Design the rod that carries a welding gun's closing force out of its actuator. Lengths are from the front face of the piston that drives it.

1. The piston has an M36 × 1.5 thread, 19 mm deep.
2. A 25 mm ball screw reaches up to 139 mm forward of the piston's face, inside the rod.
3. The rod slides in a bronze bush of 45 mm bore, then through a lip wiper and a scraper. As the opening gun first touches its rear buffer, the scraper's front edge is at 239 mm and must still lie on the rod.
4. The front end takes an M30 × 1.5 fitting, 24 mm deep.
5. Load: 5000 N pushing, and as much pulling if the caps stick.
6. Weld spatter and water reach the front; grease is inside.
7. It must be possible to tighten the rod without gripping its surface.

Quantity: 300 a year.

The screw has to run inside, so the rod starts as thick-walled C45 tube. It is turned, induction hardened, ground and hard chromed, which lets the wiper run on a surface that resists spatter and rust. The finished 44.96 mm leaves 0.04 mm of play in the bush.

From shoulder to front face it is 240 mm long, just past the scraper's edge as the gun touches its buffer. The 28.5 mm bore clears the screw by 1.75 mm all round. The M30 thread is 28 mm deep, 4 mm more than its fitting needs.

Pushing force goes through the shoulder. Pulling force goes through the thread's relief, 33.8 mm outside and 28.5 mm inside: 259 mm², or 19 MPa. Two 4 mm holes in the front face take a pin spanner, so the chrome is never gripped.

CAD program (build123d, mm):

```python
"""Push rod."""

import math
from dataclasses import dataclass
from build123d import *

NZ = (0, 0, -1)


def polar(r, angles, x=0, y=0):
    return [(x + r * math.cos(math.radians(a)), y + r * math.sin(math.radians(a))) for a in angles]


THREAD_DEPTH = 1.1
LEAD_IN = 0.5
RELIEF = 3
ROD_D, ROD_BORE, ROD_END, ROD_M, ROD_TAIL, END_M = 45, 28.5, 185, 36, 19, 30
END_DEPTH = 24
ROD_PLAY = 0.04
PISTON_X, PISTON_L = -125, 70


@dataclass
class Holes:
    """A set of like holes: their mouths, the way into the metal, and their form."""
    kind: str
    at: list
    way: tuple
    d: float
    depth: float
    blind: bool = False
    pitch: float = 0
    seat: tuple = ()  # counterbore: diameter, depth
    sink: float = 0  # countersink: diameter
    floor: float = 0  # depth of a flat floor under a thread
    zone: float = 0  # position tolerance: the zone's diameter

    @property
    def pilot(self):
        """The drill that comes before the tap or reamer."""
        if self.kind == "tapped":
            size = self.d - self.pitch
            return round(size + 0.001, 1) if size < 13 else round(size * 2) / 2
        return round(self.d - 0.2, 1) if self.kind == "reamed" else self.d

    @property
    def drilled_to(self):
        extra = {"tapped": 3 * self.pitch, "reamed": 0.5}.get(self.kind, 0)
        return self.floor or self.depth + extra * self.blind

    def section(self):
        r, core, end = self.d / 2, self.pilot / 2, self.drilled_to
        if self.seat:
            mouth = [(self.seat[0] / 2, 0), (self.seat[0] / 2, self.seat[1]), (r, self.seat[1])]
        elif self.sink or self.kind in ("reamed", "bored"):
            rim = self.sink / 2 or r + LEAD_IN
            mouth = [(rim, 0), (r, rim - r)]
        else:
            mouth = [(r, 0)]
        below = [(core, self.depth), (core, end)] if end > self.depth else []
        pointed = self.blind and not self.floor and self.kind not in ("flat", "bored")
        return [(0, 0), *mouth, (r, self.depth), *below, (0, end + 0.3 * 2 * core * pointed)]


def drilled(at, way, d, depth, **more):
    return Holes("drilled", at, way, d, depth, **more)


def on_z(z, points):
    return [(a, b, z) for a, b in points]


def drill(holes):
    """Cuts a table of holes in the part being built."""
    for h in holes:
        cutter = Solid.revolve(Face(Wire.make_polygon([(r, 0, z) for r, z in h.section()])), 360, Axis.Z)
        with Locations(*[Plane(p, z_dir=h.way) for p in h.at]):
            add(cutter, mode=Mode.SUBTRACT)


def outline(corners, plane=Plane.XY):
    """A sketch through corners (x, y) or (x, y, radius)."""
    with BuildSketch() as sketch:
        Polygon(*[c[:2] for c in corners], align=None)
        for x, y, *radius in corners:
            if radius and radius[0]:
                fillet(sketch.vertices().sort_by_distance((x, y, 0))[0], radius[0])
    return plane * sketch.sketch


def spin(outside, inside=None, mode=Mode.ADD):
    """Revolves a turned profile about Z; both lists are (radius, z) with z rising."""
    inside = inside or [(0, outside[0][1]), (0, outside[-1][1])]
    revolve(outline(list(dict.fromkeys(outside + inside[::-1])), Plane.XZ), Axis.Z, mode=mode)


def barrel(d, z0, z1, c=LEAD_IN):
    """A diameter with both ends chamfered; a negative c suits a bore."""
    return [(d / 2 - c, z0), (d / 2, z0 + abs(c)), (d / 2, z1 - abs(c)), (d / 2 - c, z1)]


ROD_X = PISTON_X + PISTON_L
ROD_L = ROD_END - ROD_X
ROD_THREAD = END_DEPTH + 4
ROD_RELIEF = ROD_M / 2 - THREAD_DEPTH
PUSH_ROD = ([*barrel(ROD_M, -ROD_TAIL, 0, THREAD_DEPTH)[:2], (ROD_M / 2, -RELIEF), (ROD_RELIEF, -RELIEF), (ROD_RELIEF, 0), *barrel(ROD_D - ROD_PLAY, 0, ROD_L)],
            [(ROD_BORE / 2, -ROD_TAIL), (ROD_BORE / 2, ROD_L - ROD_THREAD), (END_M / 2, ROD_L - ROD_THREAD), (END_M / 2, ROD_L)])
PUSH_ROD_HOLES = [drilled(on_z(ROD_L, polar((ROD_D + END_M) / 4, (0, 180))), NZ, 4, 6, blind=True)]  # for the pin spanner that tightens it in the piston
profile = PUSH_ROD
holes = PUSH_ROD_HOLES

with BuildPart() as part:
    spin(*profile)
    drill(holes)

result = part.part
```
